A small hatch on a robot's base carries the backup battery for the position encoders and its circuit board, so that a fitter can take both out together. The base offers a flat pad 116 mm square with an 82 mm square window and M4 threads at ±48 × ±48 mm from the centre, under a soft gasket. The board is 70 × 40 mm, stands on 6 mm spacers and has four M3 holes 60 × 30 mm apart. The cell, 14.5 mm thick and 50 long, sits in a clip whose one M4 screw is 18 mm from the cell's axis. Both must pass the window. Splashes and dust stay outside; the only loads are the gasket's pressure and the fitter's hand. Plan for 1,000 a year.

Both parts must come out with the hatch, so they are screwed to its inner face, and the plate carries their threads. In 5 mm of S235 the M3 screws get ten turns and the M4 seven, without nuts or welded studs.

The thickness also serves the gasket. The corner screws are 96 mm apart, and 5 mm is (5/2)³ = 16 times as stiff between them as a 2 mm sheet.

The gasket alone does not keep splashes out, for the five threads in the plate and the four in the pad all go right through. All nine screws therefore go in with thread locker, which fills the threads, and the corner screws get it anew each time the hatch is closed.

The plate is laser cut to 112 mm square with 6 mm corners, which gives a 15 mm wide seat round the window, then tapped and painted. The board's middle lies 15 mm to one side of the centre. The clip's screw is 10 mm to the other side, which puts the cell 28 mm out. Board and cell then lie side by side, and both stay inside the 82 mm window.

CAD program (CadQuery, mm):

```python
"""Battery plate.

The origin is the middle of the inner face, and z points out of the base. BATTERY_HOLES are the base's threads, in the base's own frame; the plate takes only their pattern, for its clearance holes.
The plate's five threads and the base's four go right through: all nine screws go in with thread locker, which keeps splashes out, and the corner screws get it anew at each closing.
"""

import cadquery as cq


def on(x, y, z):
    """The inner face through a point, looking out of the metal. Its own x lies along X."""
    return cq.Workplane(cq.Plane(origin=(x, y, z), xDir=(1, 0, 0), normal=(0, 0, -1)))


def grid(xs, ys):
    return [(x, y) for y in ys for x in xs]


def four(x, y):
    return grid((-x, x), (-y, y))


CLEAR = {3: 3.4, 4: 4.5, 5: 5.5, 6: 6.6, 8: 9, 10: 11, 12: 13.5, 14: 15.5, 16: 18}
BATTERY_PAD = 112
BATTERY_HOLES = four(48, 48)
PANEL_T = 5
PANEL_CORNER = 6
BOARD_AT = (0, 15)
BOARD_SCREWS = four(30, 15)
BOARD_TAPS = 3
BATTERY_CLIP = [(0, 10)]
CLIP_TAP = 4

plate = (
    cq.Workplane("XY")
    .rect(BATTERY_PAD, BATTERY_PAD)
    .extrude(PANEL_T)
    .edges("|Z")
    .fillet(PANEL_CORNER)
    .copyWorkplane(on(0, 0, 0))
    .pushPoints(BATTERY_HOLES)
    .hole(CLEAR[4])
    .copyWorkplane(on(*BOARD_AT, 0))
    .pushPoints(BOARD_SCREWS)
    .hole(BOARD_TAPS)
    .copyWorkplane(on(0, 0, 0))
    .pushPoints(BATTERY_CLIP)
    .hole(CLIP_TAP)
)

result = plate
```
